Needed: the last gear of a toy's reduction. It drives the wheel axle and passes motion on to a second mechanism through an idler.

Positions run along the axle, from the face of a neighbouring wheel at 0.

1. Axle: 2 mm steel, knurled under this gear, which must not slip on it.
2. Input pinion: 8 teeth, module 0.5, 20 degrees, profile shift +0.3, teeth from 0 to 3.5 mm, centre distance 10 mm. Ratio 4:1.
3. Idler: 20 teeth, module 0.5, no shift, teeth from 4.1 to 7.4 mm, centre distance 10 mm. It turns at axle speed and can float 0.3 mm toward the pinion's side.
4. Housing wall at 7.7 mm.
5. Torque at the axle: 23 N mm running, 92 N mm with the motor stalled. Speed 250 rpm.
6. Greased, inside a closed case, for a low-priced toy. 100,000 a year.

The two centre distances and ratios fix the tooth counts: 32 for the pinion, 20 for the idler. Both sets are moulded as one acetal piece, so torque for the idler does not have to cross a joint.

The 32-tooth wheel has a shift of -0.3 to match the pinion's +0.3 at a 10 mm centre distance. Stalled, its teeth carry 92 / 8 = 11.5 N. Over 2.5 mm of face that is about 28 MPa, which acetal bears.

The idler's teeth reach over the large wheel, so the two must never touch endwise. The large wheel therefore stops at 3.1 mm, which leaves 0.4 mm even when gear and idler have each floated 0.3 mm toward the other. The small teeth run on from there to 7.4 mm.

The 1.97 mm bore goes right through, so most of its 6.8 mm grips the knurl. The gate lies in a dimple 0.4 mm deep, and its stub stays below the face.

The part in build123d (millimetres):

```python
"""Axle gear. z runs along the axle; the brief's 0 lies at z = 4.3."""

import math
from build123d import *

PLAY, LEAD_IN = 0.2, 0.3
DIMPLE = (2.4, 0.4)
MODULE, BACKLASH, SHIFT, PRESSURE = 0.5, 0.06, 0.3, math.radians(20)
STAGES = [(8, 24), (10, 30), (8, 32)]  # motor to axle, 36:1
IDLER_TEETH = 20
PIN_TIGHT = 1.97
GATES = {"wheel": (3.6, 0), "idler": (2.8, 0), "crown gear": (5, 0), "front wheel": (3.3, 0)}  # outside the thrust faces
GEAR_X = (1.5, 4.3, 4.9, 7.8, 8.4, 11.7)  # the three layers of teeth


def outline(steps, lift=lambda x, y: (x, y, 0)):
    """A closed wire of lines and arcs."""
    edges, at = [], steps[0]
    for step in [*steps[1:], *([] if tuple(steps[-1][-2:]) == tuple(steps[0]) else steps[:1])]:
        ends = lift(*at), lift(*step[-2:])
        edges.append(Edge.make_line(*ends) if len(step) == 2 else Edge.make_three_point_arc(ends[0], lift(*step[:2]), ends[1]))
        at = step[-2:]
    return Wire(edges)


def stud(at, d, z0, z1, draft=0.0):
    """A round of diameter d at z0, drawn to z1; a negative draft widens it."""
    plane, h = Plane((*at, z0), x_dir=(1, 0, 0), z_dir=(0, 0, z1 - z0)), abs(z1 - z0)
    return Solid.make_cone(d / 2, d / 2 - h * math.tan(math.radians(draft)), h, plane) if draft else Solid.make_cylinder(d / 2, h, plane)


def lead_in(at, d, z0, z1):
    return stud(at, d + 2 * LEAD_IN, z0, z0 + math.copysign(LEAD_IN + 0.2, z1 - z0), 45)


def bore(at, d, z0, z1, draft=0.0):
    """A hole with a lead-in at its mouth, z0."""
    return stud(at, d, z0, z1, draft).fuse(lead_in(at, d, z0, z1))


def polar(at, r, degrees):
    return at[0] + r * math.cos(math.radians(degrees)), at[1] + r * math.sin(math.radians(degrees))


def join_on(*solids):
    add(list(solids), clean=False)


def cut_out(*solids):
    add(list(solids), mode=Mode.SUBTRACT, clean=False)


def dimple(at, z, way, d=DIMPLE[0]):
    """Where a pin gate meets the face at z, which looks along way."""
    return stud(at, d, z, z - way * DIMPLE[1], 30)


def slab(steps, z0, z1, plane=Plane.XY):
    return Solid.extrude(Face(plane * outline(steps, lambda x, y: (x, y, z0))), plane.z_dir * (z1 - z0))


def pitch_r(teeth):
    return MODULE * teeth / 2


def half_tooth(teeth, shift, r):
    """Half the angle that an involute tooth fills at radius r."""
    involute = lambda a: math.tan(a) - a
    base = pitch_r(teeth) * math.cos(PRESSURE)
    return (math.pi / 2 + 2 * shift * math.tan(PRESSURE) - BACKLASH / MODULE) / teeth + involute(PRESSURE) - involute(math.acos(min(base / r, 1)))


def spur(teeth, z0, z1, shift=0.0):
    """Involute teeth, the first of them on +x. Shifted pairs have their tips cut back, to leave a land."""
    root, tip = pitch_r(teeth) + MODULE * (shift - 1.15), pitch_r(teeth) + MODULE * (shift + (0.85 if shift else 1))
    foot = max(root, pitch_r(teeth) * math.cos(PRESSURE))
    steps = []
    for k in range(teeth):
        at = lambda r, side: polar((0, 0), r, 360 * k / teeth + side * math.degrees(half_tooth(teeth, shift, r)))
        mid = 0.55 * foot + 0.45 * tip
        flanks = [at(foot, -1), at(mid, -1) + at(tip, -1), at(tip, 1), at(mid, 1) + at(foot, 1)]
        steps += [at(root, -1), *flanks, at(root, 1)] if foot > root + 0.01 else flanks
    return slab(steps, z0, z1)


def gear(hole, mouth, end, *wheels, dimples=()):
    """The pin enters its hole at z = mouth."""
    with BuildPart() as wheel:
        join_on(*wheels)
        cut_out(bore((0, 0), hole, mouth, end), *dimples)
    return wheel.part


step = GEAR_X[3] - 2 * PLAY  # the large wheel stays clear of the first idler, whatever their end play
wheels = spur(STAGES[2][1], GEAR_X[2], step, -SHIFT), spur(IDLER_TEETH, step, GEAR_X[5])

result = gear(PIN_TIGHT, GEAR_X[5], GEAR_X[2], *wheels, dimples=[dimple(GATES["wheel"], GEAR_X[2], -1)])
```
